Air passes from a suction blower down into a chamber in the floor of a robot vacuum cleaner and back up into the fan. Seal the joint round that chamber.

Datum: the centre of the chamber's round end; y aft. The chamber's edge runs from (−54.5, −45) to (54.5, −45), on to (54.5, −34) and to (37.9, −3.3). From there it follows a 38 mm radius round the back to (−37.9, −3.3), and returns by (−54.5, −34). The chamber's rim is 1.8 mm wide, outside this line. The blower's flat underside lies 1.0 mm above the rim and reaches 2.2 mm outside the line. At its intake, from y = −45.6 to −38.4, it is open out to x = ±56.2. The walls at the two ends of this opening are 1.8 mm thick and reach x = ±58.

The blower hangs in soft rubber and shakes a little. The seal must not pass that on to the floor as noise, and must hold 1,000 Pa of suction. The air is filtered. One per machine, 100,000 a year.

Suction is low, at 0.01 bar, so a soft seal is enough, and a soft one also keeps the blower's shaking out of the floor. I take closed-cell foam, which doesn't leak through its own thickness.

The sheet is 1.5 mm thick. In the 1.0 mm gap it is squeezed by a third, which takes up small errors in both faces.

The rim is only 1.8 mm wide. The ring is 3.5 mm: it reaches 2.5 mm outside the chamber's edge and 1 mm inside. Along the slanting flanks its width runs from 2.9 to 3.9 mm. The blower can therefore sit about 0.6 mm off to any side and the rim still meets foam. At the intake's two ends the blower backs only the foam's outer edge, and that is not enough. The blower is open out to x = ±56.2 and the rim ends at ±56.3, so just 0.1 mm of foam is pinched between them, and none at one end once the blower sits 0.2 mm off. With these walls the joint can't be relied on to hold 1,000 Pa there, and a wider ring doesn't help, since the foam needs the rim below it and the blower above. I therefore ask the blower's designer to move its two end walls in by 1.7 mm, so that the opening ends at x = ±54.5. This must be done before the blower is made. The rim's full 1.8 mm is then backed there, and still 1.2 mm at the worse end once the blower sits 0.6 mm off. Along the intake's front the opening starts 0.6 mm ahead of the chamber's edge, so the blower backs 1.2 mm of the rim, and 0.6 mm once it sits 0.6 mm too far forward. The ring suits the moved walls: at the intake's ends it runs from x = ±53.5 to ±57 and covers the whole rim. The seal at the intake's ends and front is still to be tested.

A flat ring of one thickness needs no mould; a steel-rule die cuts it from sheet in one stroke. It is glued to the blower, so it goes in with it.

The part in FreeCAD (millimetres):

```python
"""Fan gasket. The centre of the chamber's round end, the brief's datum, lies at (0, BULGE_Y) here."""

from math import cos, radians, sin
import FreeCAD as App
import Part
from FreeCAD import Vector

BULGE_Y = 106


def polar(r, angle, about=(0, 0)):
    return Vector(about[0] + r * cos(radians(angle)), about[1] + r * sin(radians(angle)), 0)


def plenum_outline(grow):
    """The chamber's edge, moved outward by about 'grow'."""
    x, front, back = 54.5 + grow, 61 - grow, 72 + grow / 2
    right = polar(38 + grow, -5, (0, BULGE_Y))
    left = polar(38 + grow, 185, (0, BULGE_Y))
    sides = Part.makePolygon([left, Vector(-x, back, 0), Vector(-x, front, 0), Vector(x, front, 0), Vector(x, back, 0), right])
    bulge = Part.Arc(right, Vector(0, BULGE_Y + 38 + grow, 0), left).toShape()
    return Part.Face(Part.Wire(sides.Edges + [bulge]))


outer = plenum_outline(2.5).extrude(Vector(0, 0, 1.5))
inner = plenum_outline(-1).extrude(Vector(0, 0, 1.5))
gasket = outer.cut(inner)

result = gasket
Part.show(result)
```
